For the arm of a classroom robot we need 6,000 passive links a year. Two of them, one on each side, keep the arm's head upright while a driven pair above does the lifting.

The link joins two pivots 59 mm apart, each a 3 mm push rivet on whose plain shank it must turn freely. It only pushes or pulls, with about 5 N when the robot drives the head against a wall.

Take the rear pivot as origin, x toward the front one and y up. The link above moves in the same plane. At the top of the lift it comes closest: its round end, 5.4 mm in radius, stands at (11.7, 15), and its lower edge runs from (15, 11.5) to (48, 19). Below, the chassis is the limit: at the bottom of the lift its front edge comes up to (24, -11).

Two pivots and 5 N along the line between them ask for little more than a flat strip. It is laser-cut from 1.5 mm aluminium 5052-H32, with both holes in the same set-up so that their 59 mm distance is alike on every link, and painted white.

The holes are 3.3 mm, which lets the link turn on the 3 mm shanks. Round eyes of 5 and 3.8 mm radius surround them. At the smaller eye 5 N acts on 2 x 2.15 x 1.5 = 6.5 mm², less than 1 MPa.

Between the eyes the link bows upward, to about 13 mm above the pivot line. The bow makes the 5 N bend it, with roughly 5 x 8.5 = 43 N mm; on a section 8 mm high that is about 3 MPa. At the top of the lift it clears the round end of the link above by 1 mm, and at the bottom it passes the chassis' front edge by 12 mm.

The part in CadQuery (millimetres):

```python
"""Lower link."""

import cadquery as cq

T = 1.5
PIVOT_HOLE = 3.3
LINK_L = 59
LINK_TIP_R = 3.8
LOWER_ROOT_R = 5
LOWER_OUTLINE = [(-2.5, 3.5), (1.4, 6.1, 6), (33, 13.3, 10), (58.5, 5.2, 4), (61.5, 2), (LINK_L, 0), (56, -2), (37.4, 3.9, 4), (3, -3.1)]


def upright_at(x, y):
    """Selects the edge through the thickness nearest to (x, y)."""
    return cq.selectors.NearestToPointSelector((x, y, T / 2))


def outline(corners):
    """A plate with (x, y) or (x, y, radius) corners."""
    plate = cq.Workplane("XY").polyline([c[:2] for c in corners]).close().extrude(T)
    for x, y, *radius in corners:
        if radius:
            plate = plate.edges("|Z").edges(upright_at(x, y)).fillet(radius[0])
    return plate


def link_blank(corners, root_r):
    """A dog-leg with a round eye at each end."""
    root = cq.Workplane("XY").circle(root_r).extrude(T)
    tip = cq.Workplane("XY").center(LINK_L, 0).circle(LINK_TIP_R).extrude(T)
    return (
        outline(corners)
        .union(root)
        .union(tip)
        .edges("|Z")
        .edges(upright_at(root_r, -2.8) + upright_at(LINK_L - LINK_TIP_R, -1.8))
        .fillet(4)
    )


pivots = cq.Workplane("XY").pushPoints([(0, 0), (LINK_L, 0)]).circle(PIVOT_HOLE / 2).extrude(T)

result = link_blank(LOWER_OUTLINE, LOWER_ROOT_R).cut(pivots)
```
